The last gear of a toy's wing drive must also act as one half of its overload clutch. Position z runs along its axis, in mm.

A 15-tooth pinion, module 0.5, 20 degrees, shifted +0.3, drives it at 15 mm centres for a 3:1 reduction; the pinion's teeth reach from z = −1.3 to 3.1. The other half of the clutch is a nylon ring, 11 across, on a 6 mm sleeve along the axis. The ring's face lies at z = 1.8 and carries six teeth, 0.6 high and 0.3 wide at the tip, with 30 degree flanks, pointing toward −z. A coil spring 8 across pushes on this gear from z = 0 with 14 to 15 N.

Normally gear and ring turn together at 111 rpm. If a child holds a wing, the gear must climb off the teeth and slip, at 150 mN m at most when dry. Greased; 100,000 a year.

The gear has to turn and slide on the ring's sleeve, so it gets a plain 6.2 mm bore and no key. Six notches in its web match the ring's teeth. On overload the flanks lift the gear 0.6 mm against the spring. The pinion reaches 1.3 mm past it on that side, so the gears stay fully in mesh while it slips.

It has 45 teeth, shifted −0.3 to suit the pinion, and is 3 mm wide. At 150 mN m a tooth carries 150 / 11.25 = 13 N, which is modest for acetal. The web is 1.8 mm, with 1.2 left under the notches, and lies low in the rim so that the ring sinks into the gear and the stack stays short.

Acetal against nylon slides well, and moulding forms teeth and notches together. The gate sits in a hollow of the flat face, 6.8 mm from the axis, outside the spring.

CAD program (CadQuery, mm):

```python
"""Output gear."""

import math
import cadquery as cq

LEFT, RIGHT = -1, 1  # the sign of the angle from a gear tooth's middle to each flank
SIDES = (LEFT, RIGHT)
PLAY = 0.2
CHAMFER = 0.3  # lead-in on pins, shafts and bores
MODULE, SHIFT, BACKLASH, PRESSURE_ANGLE = 0.5, 0.3, 0.12, 20
OUTPUT_TEETH = 45
OUTPUT_W = 3
OUTPUT_WEB = 1.8
OUTPUT_RIM = 2.4
OUTPUT_GATE_R, GATE_WELL, SPRUE_D = 6.8, (3.4, 0.5), 2  # the sprue is clipped off in a hollow, below the wheel's face
CLUTCH_D = 11
CLUTCH_SLEEVE = (6, 7.5)
CLUTCH_TEETH, CLUTCH_TOOTH, CLUTCH_RAMP = 6, (0.3, 0.6), 30  # a tooth's land and height; its flanks rise at this angle


def polar(radius, degrees):
    return radius * math.cos(math.radians(degrees)), radius * math.sin(math.radians(degrees))


def tan(degrees):
    return math.tan(math.radians(degrees))


def teeth(count, shift):
    """An involute spur gear's outline, with a tooth on +x."""
    pitch = MODULE * count / 2
    base, root, tip = pitch * math.cos(math.radians(PRESSURE_ANGLE)), pitch - MODULE * (1.25 - shift), pitch + MODULE * (1 + shift)
    involute = lambda r: math.tan(a := math.acos(min(base / r, 1))) - a
    half = (MODULE * (math.pi / 2 + 2 * shift * tan(PRESSURE_ANGLE)) - BACKLASH / 2) / (2 * pitch) + involute(pitch)
    low = max(base, root)
    flank = [(r, math.degrees(half - involute(r))) for r in (root, low + 0.45 * (tip - low), tip)]
    outline = cq.Workplane("XY").moveTo(*polar(root, -flank[0][1]))
    for k in range(count):
        at, following = 360 * k / count, 360 * (k + 1) / count
        rise, fall = ([polar(r, at + s * a) for r, a in flank] for s in SIDES)
        outline = (
            outline.threePointArc(rise[1], rise[2])
            .lineTo(*fall[2])
            .threePointArc(fall[1], fall[0])
            .lineTo(*polar(root, following - flank[0][1]))
        )
    return outline.close()


def gate_well(at):
    """The hollow, round the stub of the sprue."""
    d, deep = GATE_WELL
    stub = cq.Workplane("XY", origin=(0, 0, 0.1)).circle(SPRUE_D / 2).extrude(deep)
    return cq.Workplane(obj=cq.Solid.makeCone(d / 2, d / 2 - CHAMFER, deep)).cut(stub).translate((at, 0, 0))


def clutch_teeth(reach):
    """Teeth that point down from the ring's face, from its sleeve outward."""
    (land, high), inner = CLUTCH_TOOTH, CLUTCH_SLEEVE[0] / 2 - 0.4
    foot = land / 2 + high / tan(CLUTCH_RAMP)
    tooth = (
        cq.Workplane("YZ", origin=(inner, 0, 0))
        .polyline([(-foot, OUTPUT_WEB), (-land / 2, OUTPUT_WEB - high), (land / 2, OUTPUT_WEB - high), (foot, OUTPUT_WEB)])
        .close()
        .extrude(CLUTCH_D / 2 - 0.2 - inner + reach)
    )
    return [tooth.rotate((0, 0, 0), (0, 0, 1), 360 * (k + 0.5) / CLUTCH_TEETH) for k in range(CLUTCH_TEETH)]


recess = cq.Workplane("XY", origin=(0, 0, OUTPUT_WEB)).circle(MODULE * OUTPUT_TEETH / 2 - OUTPUT_RIM).extrude(OUTPUT_W)
bore = cq.Workplane("XY").circle((CLUTCH_SLEEVE[0] + PLAY) / 2).extrude(OUTPUT_W)

gear = (
    teeth(OUTPUT_TEETH, -SHIFT)
    .extrude(OUTPUT_W)
    .cut(recess)
    .cut(bore)
    .edges(cq.selectors.NearestToPointSelector((0, 0, 0)))
    .chamfer(CHAMFER)
)
for tooth in clutch_teeth(PLAY):
    gear = gear.cut(tooth)

result = gear.cut(gate_well(OUTPUT_GATE_R))
```
